The last gear of a tape feeder turns the sprocket and carries it on a fixed axle. Take the sprocket's front face as zero, forward positive. The sprocket is a 0.8 mm steel disc behind that face, with a 12.00 mm bore and three 1.8 mm holes on a 10 mm radius.

The driving pinion has 18 teeth of module 0.5 and 20° pressure angle. It lies from 0.3 to 1.7 mm, 20.25 mm from the axis, and must turn 3.5 times faster. Two ball bearings, 5 x 8 x 2.5 mm, run on the axle from -2.6 to -0.1 and from 0.3 to 2.8 mm; a 5 N spring pushes on the rear one's inner ring, and this preload must pass from outer ring to outer ring. Peak torque is 0.28 N·m. The sprocket must run true to hundredths of a millimetre. Build rate: 4,000 a year.

Runout here goes straight into the tape's position, so one piece holds the bearings, centres the sprocket and carries the teeth. Seats, pilot and rim are turned in one chucking, and the seats and pilot are ground last, after nitriding.

The ratio gives 63 teeth of module 0.5, each thinned by 0.03 mm. The toothed disc is 1.5 mm thick, of which 1.2 mm meets the pinion. The tooth force is 0.28 N·m / 15.75 mm = 18 N, light for 42CrMo4.

The hub is 11.98 mm across, a close pilot for the sprocket's bore, and as long as the bearing pair. The sprocket lies flat against the disc, held by screws in three M1.6 threads. It thus stands between the middles of the two bearings, not overhung.

The bearing seats are 7.99 mm, a light interference. Between them a land 0.4 mm wide, with a 7.2 mm bore, touches only the outer rings and passes the preload across.

A grinding wheel cannot leave a sharp corner at the end of the pilot or a seat. The rounding at the pilot's foot would hold the sprocket off the disc, as its bore has only 0.01 mm of play all round. So the wheel runs out in grooves 0.3 mm wide and 0.1 mm deep: one in the pilot beside the disc, and one in each seat beside the land. That leaves 0.5 mm of the sprocket's thickness on the pilot.

CAD program (build123d, mm):

```python
"""Sprocket gear. The last gear; its hub holds the two bearings and centres the sprocket.

z runs forward from the back of the feeder's frame; the sprocket's front face lies at z = 4.4.
"""

from math import acos, cos, degrees, pi, radians, sin, tan
from build123d import *

def polar(r, angle, about=(0, 0)):
    return about[0] + r * cos(radians(angle)), about[1] + r * sin(radians(angle))


def anticlockwise(outline):
    area = sum(a[0] * b[1] - b[0] * a[1] for a, b in zip(outline, [*outline[1:], outline[0]]))
    return list(outline) if area > 0 else list(outline)[::-1]


BACK = 2  # the frame's back wall; the tape runs in front of it
TAPE = 8
TAPE_HOLES = 1.75
LANE = TAPE + 0.5  # tape track 8.5
FACE = BACK + LANE
WEB = FACE - 2  # inside of the frame's face
HOLE_LINE = BACK + (LANE - TAPE) / 2 + TAPE_HOLES
PRESS = 0.02
LEAD_IN = 0.15
MODULE, BACKLASH = 0.5, 0.03
SPROCKET_GEAR = 63
AXLE = (0, 0)
GEAR_T = 1.2
REAR_GEARS = 4.7
SPROCKET_T = 0.8
SPROCKET_W = HOLE_LINE - SPROCKET_T / 2
HUB_D, SPROCKET_SCREWS = 12, [polar(10, 120 * k) for k in range(3)]
BEARING_D = 8
BEARING_T = 2.5
BEARINGS_W = (1.8, 4.7)
BEARING_SEAT_D, BEARING_LAND_D = BEARING_D - PRESS / 2, 7.2  # N7
RELIEF_W, RELIEF_DEPTH = 0.3, 0.1  # grooves that the grinding wheel runs out in
CUT = Mode.SUBTRACT


def profile(outline):
    corners = anticlockwise(outline)
    with BuildSketch() as sketch:
        with BuildLine():
            radii = [p[2] if len(p) > 2 else 0 for p in corners]
            if any(radii):
                FilletPolyline([p[:2] for p in corners], radius=radii, close=True)
            else:
                Polyline([p[:2] for p in corners], close=True)
        make_face()
    return sketch.sketch


def circles(places, d):
    with BuildSketch() as sketch:
        with Locations(*[p[:2] for p in places]):
            Circle(d / 2)
    return sketch.sketch


def prism(shape, w0, w1, draft=0, plane=Plane.XY):
    """An outline or a sketch extruded from level w0 to w1, narrowing by draft on the way."""
    sketch = profile(shape) if isinstance(shape, list) else shape
    with BuildPart() as solid:
        extrude(sketch, abs(w1 - w0), dir=(0, 0, 1))
    pieces = [s.draft(s.faces().filter_by(Axis.Z, reverse=True), Plane.XY, draft) if draft else s for s in solid.solids()]
    return [plane.offset(w0).location * (s if w1 > w0 else s.mirror(Plane.XY)) for s in pieces]


def pad(shape, w0, w1, draft=0, plane=Plane.XY):
    add(prism(shape, w0, w1, draft, plane))


def pocket(shape, w0, w1, draft=0, plane=Plane.XY):
    add(prism(shape, w0, w1, draft, plane), mode=CUT)


def bosses(places, d, w0, w1, draft=0, plane=Plane.XY):
    """Round bosses that stand on w0 and are d across at w1."""
    pad(circles(places, d + 2 * abs(w1 - w0) * tan(radians(draft))), w0, w1, draft, plane)


def holes(places, d, w0, w1, draft=0, plane=Plane.XY):
    """Holes that open at w0 and are d across at w1."""
    pocket(circles(places, d + 2 * abs(w1 - w0) * tan(radians(draft))), w0, w1, draft, plane)


def gear(module, teeth, backlash=0):
    """Involute teeth of 20 degrees, the first on +x, each thinner by backlash; the gaps have round bottoms."""
    pitch = module * teeth / 2
    base, tip, root = pitch * cos(radians(20)), pitch + module, pitch - 1.25 * module
    start = max(base, pitch - 0.9 * module)

    def half(r):
        roll = acos(base / r)
        return degrees((pi * module / 2 - backlash) / (2 * pitch) + tan(radians(20)) - radians(20) - tan(roll) + roll)

    edges = []
    for k in range(teeth):
        at = 360 * k / teeth
        for side in (-1, 1):
            edges.append(Edge.make_three_point_arc(*[polar(r, at + side * half(r)) for r in (start, (start + tip) / 2, tip)]))
        edges.append(Edge.make_three_point_arc(*[polar(tip, at + side * half(tip)) for side in (-1, 0, 1)]))
        edges.append(Edge.make_three_point_arc(*[polar(r, at + a) for r, a in ((start, half(start)), (root, 180 / teeth), (start, 360 / teeth - half(start)))]))
    return Face(Wire(edges))


with BuildPart() as wheel:
    bosses([AXLE], HUB_D - PRESS, BEARINGS_W[0], BEARINGS_W[1] + BEARING_T)
    chamfer(wheel.edges().filter_by(GeomType.CIRCLE), LEAD_IN)
    pad(gear(MODULE, SPROCKET_GEAR, BACKLASH), SPROCKET_W + SPROCKET_T, REAR_GEARS + GEAR_T)
    with BuildSketch(Plane.XY.offset(SPROCKET_W + SPROCKET_T)):  # groove in the pilot, beside the disc
        Circle(HUB_D / 2)
        Circle((HUB_D - PRESS) / 2 - RELIEF_DEPTH, mode=CUT)
    extrude(amount=-RELIEF_W, mode=CUT)
    holes([AXLE], BEARING_LAND_D, 0, WEB)
    for w in BEARINGS_W:
        holes([AXLE], BEARING_SEAT_D, w, w + BEARING_T)
    for w in (BEARINGS_W[0] + BEARING_T - RELIEF_W, BEARINGS_W[1]):  # grooves in the seats, beside the land
        holes([AXLE], BEARING_SEAT_D + 2 * RELIEF_DEPTH, w, w + RELIEF_W)
    holes(SPROCKET_SCREWS, 1.6, 0, WEB)

result = wheel.part
```
